This cover closes the underside of a hobby servo and carries the heads of the screws that clamp its case. Heights are from the base.

- The middle case ends at 4.8 mm. There it is 40.35 × 19.65 mm outside and 38.2 × 17.5 mm inside, with corner posts of 2.1 mm radius round the screws.
- Four tapping screws, 2 × 30 mm, stand at (±17.9, ±7.7) mm. Their heads are 3.8 mm across and 1.66 mm high and may not project below the base. The shallower pair of their pilot holes ends at 32.7 mm.
- A circuit board, 35.4 × 15.4 mm, notched to a radius of 2.4 mm round each screw, has its underside at 4.8 mm, with solder joints and a lead below it. The cover may not touch it.
- A soft strain relief sits in one end wall, centred at 3.4 mm. Its neck is 5.6 mm wide and 3.2 mm high when free, with a groove 1.3 mm long. It must be squeezed by 0.4 mm.
- The cover must locate itself sideways.
- 100,000 a year.

The cover is a shallow tray with a notch, tabs and screw seats, all open along one direction. At this volume it is moulded in glass-filled nylon, stiff enough under four screw heads.

Floor and walls are 1.2 mm, which suits the relief's groove and leaves 3.6 mm under the board. The screw seats lie at 1.8 mm, so the heads end 0.14 mm above the base and the tips reach 31.8 mm, short of the pilots' ends. Each recess opens to the corner. The screw bosses have a 3 mm radius, but their top 0.5 mm steps down to 2.1 mm, so they stay clear of the board.

The notch runs from 2.0 mm to the rim. The middle case closes it to a height of 2.8 mm, which squeezes the 3.2 mm neck by 0.4 mm.

Ten tabs stand 0.8 mm above the rim and fit inside the middle case with 0.05 mm of play. They run down to the floor as ribs.

The model, in CadQuery:

```python
"""Bottom cover."""

import math
import cadquery as cq

CASE_L = 40.7
CASE_W = 20
CORNER_R = 1
WALL = 1.2
LOWER_SEAM, UPPER_SEAM = 4.8, 25
DRAFT = 0.5
COVER_DRAFT = 1.5
SCREW_X, SCREW_Y = 17.9, 7.7
SCREW_HOLE = 2.3
POST_R = 2.1
INSIDE_R = 0.4
FIT = 0.05  # play a side at the locating rims
BOTTOM_BEVEL = 1.2
SEAT_Z, SEAT_R, SEAT_MOUTH = 1.8, 2.15, 3.8
SEAT_BOSS_R = 3
TAB_W, TAB_T, TAB_H, TAB_X, TAB_PITCH = 2.5, 0.8, 0.8, -0.5, 10
END_TAB_W, END_TAB_Y = 1.4, 4.5
DECK_Z = UPPER_SEAM - WALL  # underside of the deck that closes the middle case at the top
MIDDLE_WALL = 1.4
BOARD_PLAY = 0.5  # the ledges on the screw bosses stand this far below the board
LEAD_Z = 3.4
NOTCH_W = 5.6
NOTCH_H = 2.8
SCREWS = [(i * SCREW_X, j * SCREW_Y) for i in (-1, 1) for j in (-1, 1)]


def tan(degrees):
    return math.tan(math.radians(degrees))


def sin(degrees):
    return math.sin(math.radians(degrees))


def cos(degrees):
    return math.cos(math.radians(degrees))


BOTTOM_INSET = (UPPER_SEAM - LOWER_SEAM) * tan(DRAFT)
MOUTH_INSET = MIDDLE_WALL - (DECK_Z - LOWER_SEAM) * tan(DRAFT)
FLOOR_INSET = BOTTOM_INSET + (LOWER_SEAM - BOTTOM_BEVEL) * tan(COVER_DRAFT)
END_WALL_X = -CASE_L / 2 + BOTTOM_INSET


def outline(inset, posts=0.0):
    """The case's section, inset all round; with posts, less a corner post of that radius at each screw."""
    if not posts:
        return (
            cq.Sketch()
            .rect(CASE_L - 2 * inset, CASE_W - 2 * inset)
            .vertices()
            .fillet(max(CORNER_R - inset, 0.3))
        )
    x, y = CASE_L / 2 - inset, CASE_W / 2 - inset
    a, b = SCREW_X - posts, SCREW_Y - posts
    points = [
        (x, -b), (x, b), (a, b), (a, y), (-a, y), (-a, b),
        (-x, b), (-x, -b), (-a, -b), (-a, -y), (a, -y), (a, -b),
        (x, -b),
    ]
    inner_corners = cq.selectors.BoxSelector((-SCREW_X, -SCREW_Y, -1), (SCREW_X, SCREW_Y, 1))
    return cq.Sketch().polygon(points).vertices(inner_corners).fillet(posts)


def tapered(z0, inset0, z1, inset1, posts=0.0):
    """A drafted prism of the case's section between two heights."""
    sections = [
        outline(inset, posts and posts + inset - min(inset0, inset1)).moved(cq.Location((0, 0, z)))
        for z, inset in ((z0, inset0), (z1, inset1))
    ]
    return cq.Workplane("XY").placeSketch(*sections).loft(ruled=True)


def lead_notch():
    """The notch for the strain relief in the bottom cover's end wall."""
    return (
        cq.Workplane("XY", origin=(END_WALL_X - 0.5, 0, LEAD_Z - NOTCH_H / 2))
        .box(WALL + 1, NOTCH_W, NOTCH_H + 1, centered=(False, True, False))
        .edges("|X")
        .fillet(0.4)
    )


def boss_steps():
    """The top of the bottom cover's tray, whose corner posts are as slim as the middle case's."""
    return tapered(LOWER_SEAM - BOARD_PLAY, BOTTOM_INSET + WALL + FIT, LOWER_SEAM, BOTTOM_INSET + WALL, POST_R)


x, y = CASE_L / 2, CASE_W / 2
cover = tapered(BOTTOM_BEVEL, FLOOR_INSET, LOWER_SEAM, BOTTOM_INSET)
cover = cover.union(tapered(0, FLOOR_INSET + BOTTOM_BEVEL, BOTTOM_BEVEL, FLOOR_INSET))
tray = tapered(WALL, FLOOR_INSET + WALL, LOWER_SEAM, BOTTOM_INSET + WALL, SEAT_BOSS_R)
cover = cover.cut(tray.faces("<Z").edges().fillet(INSIDE_R))
# The screw bosses step down to ledges where they reach under the board
cover = cover.cut(boss_steps())

# Corner recesses for the screw heads
mouth = (
    cq.Workplane("XY")
    .polyline([
        (x - SEAT_MOUTH, y),
        (SCREW_X - SEAT_R * cos(30), SCREW_Y + SEAT_R * sin(30)),
        (SCREW_X + SEAT_R * sin(30), SCREW_Y - SEAT_R * cos(30)),
        (x, y - SEAT_MOUTH),
        (x, y),
    ])
    .close()
    .extrude(SEAT_Z)
)
seats = (
    cq.Workplane("XY")
    .center(SCREW_X, SCREW_Y)
    .circle(SEAT_R)
    .extrude(SEAT_Z)
    .union(mouth)
    .mirror("XZ", union=True)
    .mirror("YZ", union=True)
)
cover = cover.cut(seats)

# Tabs that locate it in the middle case
tab_x, tab_y = x - MOUTH_INSET - FIT - TAB_T / 2, y - MOUTH_INSET - FIT - TAB_T / 2
root = 2 * (LOWER_SEAM - WALL) * tan(1)  # the tabs are this much wider at the floor
for z, height, taper, extra in ((LOWER_SEAM, TAB_H, 5, 0), (WALL, LOWER_SEAM - WALL, 1, root)):
    side_tabs = (
        cq.Workplane("XY", origin=(TAB_X, 0, z))
        .rarray(TAB_PITCH, 2 * tab_y, 3, 2)
        .rect(TAB_W + extra, TAB_T + extra)
        .extrude(height, taper=taper)
    )
    end_tabs = (
        cq.Workplane("XY", origin=(0, 0, z))
        .rarray(2 * tab_x, 2 * END_TAB_Y, 2, 2)
        .rect(TAB_T + extra, END_TAB_W + extra)
        .extrude(height, taper=taper)
    )
    cover = cover.union(side_tabs).union(end_tabs)

cover = cover.cut(lead_notch())
screw_holes = (
    cq.Workplane("XY", origin=(0, 0, SEAT_Z))
    .pushPoints(SCREWS)
    .circle(SCREW_HOLE / 2)
    .extrude(LOWER_SEAM - SEAT_Z)
)
cover = cover.cut(screw_holes)

result = cover
```
